- Upper skin of a mower's body, nose to tail, over welded ribs. It sheds rain.
- Datum: middle of the nose's top edge; y back, z up. The nose and side panels meet it at (half width, y, z): (240, 0, 0), (360, 78, 8), (281, 606, 64), (353, 945, 13), (376, 962, −3), (376, 1048, −81), (376, 1048, −165.5).
- Behind the ridge lies a flush hatch, 466 × 263 mm, its front edge 70 mm down the slope, with 2 mm of gap. Hinge screws M4: x = ±73 and ±113, 46 mm down.
- On the tail slope: a 22 mm stop button in the middle, 100 mm down; an M12 antenna at x = −270 and M5 screws at −188, −72, 112 and 188, all 50 mm down.
- Rear wall: M6 screws at x = ±300, 16.5 mm above its lower edge, and a free notch 168 × 66.5 mm in the middle of that edge.
- 40 a year.

The given corners make four flats: a front slope, a rear slope, a tail and an upright rear wall. All their folds run straight across, so one sheet with three bends of 14.5, 34 and 47.5 degrees forms the whole skin. No seam crosses the top, where rain would find it, and the seams to the nose and the side panels run along its edges.

The flat blank is about 1,180 × 752 mm. In 1.5 mm DC01 the finished piece weighs about 7.5 kg; 2 mm would add 2.5 kg high up, and the ribs already carry the hand loads. The inside bend radius is 2 mm.

All openings are cut in the flat. The hatch opening is 470 × 267 mm with 10 mm corners, which gives the 2 mm gap all round. The stop button gets 22.3 mm and the antenna 12.4 mm.

The rear M6 screws get 8 mm holes, because this edge belongs to a large weldment that has to meet threads on another one.

The part in build123d (millimetres):

```python
"""Roof, as it stands in the machine: the brief's datum is at (0, -520, 495), on the inside of the sheet."""

from math import cos, radians, sin, tan
from build123d import *

SIDES = (1, -1)  # left, right
CLEAR = {3: 3.4, 4: 4.5, 5: 5.5, 6: 6.6, 8: 9, 10: 11, 12: 13.5}  # clearance holes, ISO 273
PLAY = 0.2
SKIN, SKIN_R = 1.5, 2
BODY_X = 376
NOSE_X = 240
NOSE_Y = -520
NOSE_TOP = 495
CORNER_ANGLE, ROOF_PITCH, BACK_PITCH, TAIL_PITCH, SHOULDER_PITCH = 33, 6, 8.5, 42.5, 35
RIDGE_Y, BACK_Y, TAIL_Y, EAVE_Z = 86, 425, 528, 492
RIDGE_Z = NOSE_TOP + (RIDGE_Y - NOSE_Y) * tan(radians(ROOF_PITCH))
BACK_Z = RIDGE_Z - (BACK_Y - RIDGE_Y) * tan(radians(BACK_PITCH))
TAIL_Z = BACK_Z - (TAIL_Y - BACK_Y) * tan(radians(TAIL_PITCH))
RIB_X = 238
RIB_T = 3
STOP_HOLE = 22.3
STOP_DOWN = 100
REAR_SCREW_X, REAR_SCREW_Z, REAR_SCREW_HOLE = 300, 346, 8
PANEL_Z = 372
PANEL_X = 96
PANEL_TOP = 408
PANEL_LAP = 12
TAIL_U, RECEIVER_X, SPLITTER_X, STUB_X, STUB_THREAD = 50, 150, -130, -270, (12, 10)  # down the tail: receiver, distribution box and outside antenna
FENDER_Z = 328
FENDER_TOP = FENDER_Z + SKIN
HINGE_X = 93
HINGE_U = 62
HINGE_SCREWS = [(-20, -16), (20, -16)]
REBATE_X = RIB_X - RIB_T
REBATE_U = (68, 335)
OPENING_R = 10
RECEIVER = (60, 36, 16)
SPLITTER = (100, 30, 16)
UNIT_EAR = 8
TAIL_SCREWS = [(x + side * (size[0] / 2 + UNIT_EAR), TAIL_U) for x, size in ((RECEIVER_X, RECEIVER), (SPLITTER_X, SPLITTER)) for side in SIDES]


def slope(y, z, pitch):
    """The plane of a roof panel that falls to the rear from (y, z)."""
    return Plane((0, y, z), (1, 0, 0), (0, sin(radians(pitch)), cos(radians(pitch))))


BACK = slope(RIDGE_Y, RIDGE_Z, BACK_PITCH)
TAIL = slope(BACK_Y, BACK_Z, TAIL_PITCH)
REAR_WALL = Plane((0, TAIL_Y, PANEL_Z), (1, 0, 0), (0, 1, 0))


def shoulder_x(z):
    return BODY_X - (z - EAVE_Z) / tan(radians(SHOULDER_PITCH))


CORNER_RISE = tan(radians(CORNER_ANGLE)) * tan(radians(ROOF_PITCH))
BROW_RUN = (shoulder_x(NOSE_TOP) - NOSE_X) / (1 + CORNER_RISE / tan(radians(SHOULDER_PITCH)))
BRIDGE = (NOSE_X, NOSE_Y, NOSE_TOP)
BROW = (NOSE_X + BROW_RUN, NOSE_Y + BROW_RUN * tan(radians(CORNER_ANGLE)), NOSE_TOP + BROW_RUN * CORNER_RISE)
RIDGE, HIP = (shoulder_x(RIDGE_Z), RIDGE_Y, RIDGE_Z), (shoulder_x(BACK_Z), BACK_Y, BACK_Z)
REAR_EAVE = (BODY_X, BACK_Y + (BACK_Z - EAVE_Z) / tan(radians(TAIL_PITCH)), EAVE_Z)
KNEE, REAR_FOOT = (BODY_X, TAIL_Y, TAIL_Z), (BODY_X, TAIL_Y, FENDER_TOP)


def other(point):
    return (-point[0], *point[1:])


def across(*points):
    """A panel that spans the machine, from the corners of its left half; it begins with the edge across the first."""
    return [other(points[0]), *points, *map(other, points[:0:-1])]


def folded(panels, t, r):
    """A bent sheet of thickness t and inside radius r. The panels are the flats of one face, drawn to their sharp corners; the metal
    lies on the side from which the first runs anticlockwise, and each of the others begins with the edge by which it hangs on an earlier one."""
    loops = [[Vector(p) for p in panel] for panel in panels]
    edges = lambda loop: zip(loop, loop[1:] + loop[:1])
    normal = lambda loop: sum((a.cross(b) for a, b in edges(loop)), Vector()).normalized()
    on_line = lambda p, a, way: (p - a).cross(way).length < 1e-4
    flats, bends = [Face(Wire.make_polygon(loop)) for loop in loops], []
    for k in range(1, len(loops)):
        p, q = loops[k][:2]
        j, way = next((j, (b - a).normalized()) for j in range(k) for a, b in edges(loops[j]) if on_line(a, p, (q - p).normalized()) and on_line(b, p, (q - p).normalized()))
        if (q - p).dot(way) > 0:
            loops[k].reverse()
        n0, n1 = normal(loops[j]), normal(loops[k])
        angle, convex = n0.get_angle(n1), n0.cross(n1).dot(way) > 0
        setback = (r if convex else r + t) * tan(radians(angle / 2))
        inward = {j: n0.cross(way), k: way.cross(n1)}
        for i, into in inward.items():
            strip = [p + way * along + into * deep for along, deep in ((-2000, -0.1), (2000, -0.1), (2000, setback), (-2000, setback))]
            flats[i] = flats[i].cut(Face(Wire.make_polygon(strip))).faces()[0]
        bends.append((p, way, n0, n1, angle, convex, {i: p + into * setback for i, into in inward.items()}))
    solids = [Solid.extrude(flat, normal(loop) * t) for flat, loop in zip(flats, loops)]
    for p, way, n0, n1, angle, convex, tangents in bends:
        spans = [[(Vector(v) - p).dot(way) for v in flats[i].vertices() if on_line(Vector(v), at, way)] for i, at in tangents.items()]
        start = next(iter(tangents.values()))
        a, b = start + way * max(map(min, spans)), start + way * min(map(max, spans))
        solids.append(Solid.revolve(Face(Wire.make_polygon([a, b, b + n0 * t, a + n0 * t])), angle, Axis(start + n0 * (-r if convex else r + t), n0.cross(n1))))
    return solids[0].fuse(*solids[1:], tol=1e-5).clean()


with BuildPart() as roof:
    add(folded([across(BRIDGE, BROW, RIDGE), across(RIDGE, HIP), across(HIP, REAR_EAVE, KNEE), across(KNEE, REAR_FOOT)], SKIN, SKIN_R))
    with BuildSketch(BACK):
        with Locations((0, sum(REBATE_U) / 2)):
            RectangleRounded(2 * REBATE_X, REBATE_U[1] - REBATE_U[0], OPENING_R)
        with Locations(*[(side * HINGE_X + x, HINGE_U + u) for side in SIDES for x, u in HINGE_SCREWS]):
            Circle(CLEAR[4] / 2)
    with BuildSketch(TAIL):
        with Locations((0, STOP_DOWN)):
            Circle(STOP_HOLE / 2)
        with Locations((STUB_X, TAIL_U)):
            Circle(STUB_THREAD[0] / 2 + PLAY)
        with Locations(*TAIL_SCREWS):
            Circle(CLEAR[5] / 2)
    with BuildSketch(REAR_WALL):
        with Locations((0, PANEL_Z - FENDER_Z)):
            RectangleRounded(2 * (PANEL_X - PANEL_LAP), 2 * (PANEL_TOP - PANEL_LAP - FENDER_Z), OPENING_R)
        with Locations(*[(side * REAR_SCREW_X, PANEL_Z - REAR_SCREW_Z) for side in SIDES]):
            Circle(REAR_SCREW_HOLE / 2)
    extrude(amount=2 * SKIN, both=True, mode=Mode.SUBTRACT)

result = roof.part
```
